Design the left aileron of a foam drone with a 1.2 m span. It completes the wing's outline behind a straight hinge line.

Measure x outboard from the aircraft's middle, y aft from the wing's leading edge, z up from the belly. The hinge line runs along x at y = 140, z = 68.3, and the opening in the wing reaches from x = 324.25 to 556.75. At the hinge the wing is 15 mm thick inboard and 10 mm outboard. Its trailing edge runs from y = 202 to 175. The wing's own edge slopes away from the hinge line by 15° above and below.

The surface moves 22° up and 28° down. Nylon hinge points, 2.5 mm thick, reach 10 mm aft of the line at x = 365, 450 and 535. At x = 345 a control horn comes from below: a foot of 16 x 14 mm centred at y = 153.5, and a 2 x 4 mm post that ends in an 8 mm square washer on top. A stalled servo pulls the horn with 17 N, 21 mm below the hinge.

Our foam tools fill nothing under 3 mm. We need 2,000 a year.

The part has to match the wing and weigh little, so it is moulded from the same kind of foam beads, solid, in a closed mould. The trailing edge is 3 mm thick, the least that the tools fill.

Its front is a vee, sloping back 15° above and below the hinge line. With the wing's 15° the faces stand 30° apart, which clears the 28° of travel. The tip of the vee stays 0.4 mm behind the line. The aileron is 229.5 mm long and leaves 1.5 mm free at each end.

Three holes of 2.55 mm, drilled in a jig, take the hinge points and their glue. They end 11.5 mm behind the line, past the 10 mm legs.

For the horn there is a pocket below, 16.2 x 14.2 mm, a slot for the post, and an 8.2 mm square recess on top. Foot and washer grip 6.2 mm of foam between them, so the servo's pull doesn't hang on a glued skin alone.

The part in build123d (millimetres):

```python
"""Left aileron."""

from functools import cache
from math import cos, hypot, pi, radians, sqrt, tan
from build123d import *

TRAILING_EDGE, CAMBER_AT = 3.0, 0.4  # a blunt edge that the foam beads can fill
WING_ROWS = [(87, 0, 67, 87, 229, 58, 27, 7), (556, 0, 66, 556, 175, 67, 18, 3.5), (571, 0.5, 66, 574, 173, 69, 17, 3.3), (579, 3, 66, 586, 172, 72, 15, 3),
             (585, 10, 66.5, 594, 171, 75, 11.5, 1.5), (588, 20, 67, 598.5, 170, 77, 7, 0), (589.5, 34, 67.5, 600, 169, 77.5, 2.5, -0.5)]
AILERON_FROM, AILERON_TO, AILERON_Y, AILERON_Z, AILERON_HORN = 325, 556, 140, 68.3, 345
HINGE_GAP, END_GAP, BEVEL, HINGE_D, HINGE_LEG = 0.8, 1.5, 15, 2.5, 10  # sunken hinge points in place of a foam web, which is too thin to mould here
AILERON_HINGES = (40, 125, 210)
HORN_POST = 13
HORN_FOOT = 8


def outline(points, radius=0.0, plane=Plane.XY):
    """A polygon with rounded corners; a third number is that corner's own radius."""
    area = sum(a[0] * b[1] - b[0] * a[1] for a, b in zip(points, [*points[1:], points[0]]))
    points = list(points) if area > 0 else list(points)[::-1]
    with BuildSketch(plane) as sketch:
        Polygon(*[p[:2] for p in points], align=None)
        for p in points:
            if r := (p[2] if len(p) > 2 else radius):
                fillet(sketch.vertices().sort_by_distance((p[0], p[1], 0))[0], r)
    return sketch.sketch


def rect(u0, u1, v0, v1, radius=0.0, plane=Plane.XY):
    return outline([(u0, v0), (u1, v0), (u1, v1), (u0, v1)], radius, plane)


def level(z):
    return Plane.XY.offset(z)


def across(x):
    """The plane at that x; its axes are y and z."""
    return Plane.YZ.offset(x)


def prism(sketch, amount, taper=0.0):
    with BuildPart() as tool:
        extrude(sketch, amount, taper=taper)
    return tool.part


def block(x0, x1, y0, y1, z0, z1, radius=0.0, taper=0.0):
    """A box from the level z0 to the level z1, up or down, that narrows by the taper on its way."""
    return prism(rect(x0, x1, y0, y1, radius, level(z0)), z1 - z0, taper)


def rod(start, end, d, taper=0.0):
    """A cylinder, or a cone that narrows by the taper toward its end."""
    way = Vector(end) - Vector(start)
    plane, less = Plane(start, z_dir=way), way.length * tan(radians(taper))
    return Solid.make_cone(d / 2, d / 2 - less, way.length, plane) if taper else Solid.make_cylinder(d / 2, way.length, plane)


def between(a, b, share):
    return tuple(u + (v - u) * share for u, v in zip(a, b))


def faired(rows, count, step):
    """Rows at even steps, on curves that pass through the given rows and never overshoot them."""
    steps = [step(a, b) for a, b in zip(rows, rows[1:])]
    rates = [[(v - u) / h for u, v in zip(a, b)] for a, b, h in zip(rows, rows[1:], steps)]
    slopes = [rates[0], *([2 * p * q / (p + q) if p * q > 0 else 0 for p, q in zip(a, b)] for a, b in zip(rates, rates[1:])), rates[-1]]
    out = []
    for i in range(count):
        s, k = i * sum(steps) / (count - 1), 0
        while k < len(steps) - 1 and s > steps[k]:
            s, k = s - steps[k], k + 1
        t, h = s / steps[k], steps[k]
        out.append([(1 + 2 * t) * (1 - t) ** 2 * a + t * (1 - t) ** 2 * h * p + t * t * (3 - 2 * t) * b + t * t * (t - 1) * h * q for a, b, p, q in zip(rows[k], rows[k + 1], slopes[k], slopes[k + 1])])
    return out


def foil_point(row, share, side, blunt=TRAILING_EDGE):
    """A point of a four-digit aerofoil at that share of the chord; side is 1 above, -1 below, 0 on the camber line."""
    thick, camber = row[6:]
    half = 5 * thick * (0.2969 * sqrt(share) - 0.126 * share - 0.3516 * share**2 + 0.2843 * share**3 - 0.1036 * share**4) + blunt / 2 * share**2
    arch = 1 - ((share - CAMBER_AT) / (CAMBER_AT if share < CAMBER_AT else 1 - CAMBER_AT)) ** 2
    return Vector(between(row[:3], row[3:6], share)) + Vector(0, 0, camber * arch + side * half)


def foil(row, grow=0.0, end=1.0, blunt=TRAILING_EDGE):
    """The closed section of a row, grown all round and cut off at a share of its chord."""
    turns = [k / 12 for k in range(-12, 13)]
    spot = lambda t: foil_point(row, end * (1 - cos(t * pi / 2)), 1 if t > 0 else -1, blunt)
    span = (Vector(row[3:6]) - Vector(row[:3])).cross(Vector(0, 0, 1)).normalized()
    points = [spot(t) + span.cross(spot(t + 0.001) - spot(t - 0.001)).normalized() * grow for t in turns]
    skin = Edge.make_spline(points, parameters=turns)
    return Wire([skin, Edge.make_line(points[-1], points[0])])


def panel(rows):
    """Straight from the first row to the second, then rounded off through the others."""
    straight = Solid.make_loft([foil(row) for row in rows[:2]], ruled=True)
    tip = Solid.make_loft([foil(row) for row in faired(rows[1:], 14, lambda a, b: hypot(b[0] - a[0], (b[1] - a[1]) / 2, (b[6] - a[6]) / 2))])
    return straight.fuse(tip, glue=True)


@cache
def wing_skin():
    return panel(WING_ROWS)


AILERON_HINGE = Pos(AILERON_FROM, AILERON_Y, AILERON_Z)
AILERON_HORN_AT = Pos(AILERON_HORN, AILERON_Y + 0.5, AILERON_Z)


def bevelled(hinge, start, x0, x1, side):
    """All that lies behind a vee at the hinge line, between two stations; side 1 bevels the surface, -1 its wing."""
    lean = side * 30 * tan(radians(BEVEL))
    vee = prism(outline([(start, 0), (start + lean, 30), (120, 30), (120, -30), (start + lean, -30)], plane=across(-60)), 330)
    return (hinge * vee) & block(x0, x1, -50, 900, -50, 150)


def horn_seat(place):
    return [place * block(-HORN_FOOT - 0.1, HORN_FOOT + 0.1, 5.9, 20.1, -15, -3.2), place * block(-1.1, 1.1, HORN_POST - 2.1, HORN_POST + 2.1, -4, 4), place * block(-4.1, 4.1, HORN_POST - 4.1, HORN_POST + 4.1, 3, 15)]


def hinge_holes(hinge, spots, side):
    """Start and end of each drilled hole; side 1 in the surface, -1 in its wing."""
    return [((hinge * Pos(x, 0, 0)).position, (hinge * Pos(x, side * (HINGE_LEG + 1.5), 0)).position) for x in spots]


def control_surface(skin, hinge, x0, x1, horn, spots):
    with BuildPart() as surface:
        add(skin)
        add(bevelled(hinge, HINGE_GAP / 2, x0 + END_GAP / 2, x1 - END_GAP / 2, 1), mode=Mode.INTERSECT)
        add(horn_seat(horn), mode=Mode.SUBTRACT)
        add([rod(a, b, HINGE_D + 0.05) for a, b in hinge_holes(hinge, spots, 1)], mode=Mode.SUBTRACT)
    return surface.part


@cache
def make_left_aileron(spots=AILERON_HINGES):
    return control_surface(wing_skin(), AILERON_HINGE, AILERON_FROM, AILERON_TO, AILERON_HORN_AT, spots)


result = make_left_aileron()
```
